- Closes the gap between the two halves of a robot joint that turn against each other.
- The gap is 5 mm wide. On one side is a flange 116 mm across, on the other a barrel 119 mm across.
- Seat: a smooth plastic ring of 112.2 mm diameter at the bottom of the gap; it stays with the barrel.
- The flange turns at up to 180°/s, a full turn each way.
- Screws lie under the ring, so it must come off its seat and go back on without taking the joint apart. The way is over the flange, and the piece behind it is 116 mm across too. On the barrel, a side port begins 0.3 mm from the gap, with the next piece of the arm bolted to it.
- IP54, lint, greasy fingers, wiping. It should end about level with the barrel.
- 12,000 a year.

Going on over a 116 mm flange rules out a stiff ring. From its free bore of 110 mm it has to stretch by about 5.5 %, which rubber does easily; NBR also stands the grease. It is moulded, because the lips are too fine to cut.

On its seat it stays stretched by 2 %, so it grips there and turns with the barrel. The body is 4.4 mm wide and clears each side of the gap by 0.3 mm. Only a thin lip on each side touches. The lips stand 0.55 mm out, are 0.4 mm wide at the tip and are pressed in by 0.25 mm. The one against the flange wipes at π × 0.057 m = 0.18 m/s, and grease keeps the drag low.

The ring is 3.7 mm thick, which brings it about level with the barrel. A shallow groove runs round its middle. Both sides are alike, so it can't be fitted the wrong way round.

The part in CadQuery (millimetres):

```python
"""Large flat ring. As moulded: it is stretched over the plastic ring in the gap. Of its two greased lips, one wipes the flange and one rests on the barrel"""

import cadquery as cq

radius, lip = 59.5, 8.5
flange = 3.5
gear_r = 55
RING_STRETCH = 0.02
RING_LIP = 0.25
RING_GROOVE = (0.8, 0.3)  # round the middle of the flat rings
slide_r = gear_r + 1.1

bore, low, tip = (1 - RING_STRETCH) * slide_r, flange + 0.3, flange - RING_LIP
side = [(bore, low), (bore + 0.6, low), (bore + 0.9, tip), (bore + 1.3, tip), (bore + 1.4, low), (bore + radius + 0.3 - slide_r, low)]
outside, middle = side[-1][0], (flange + lip) / 2
side += [(outside, middle - RING_GROOVE[0] / 2), (outside - RING_GROOVE[1], middle - 0.1)]

result = (
    cq.Workplane("XZ")
    .polyline(side + [(r, flange + lip - z) for r, z in side[::-1]])
    .close()
    .revolve(360, (0, 0, 0), (0, 1, 0))
)
```
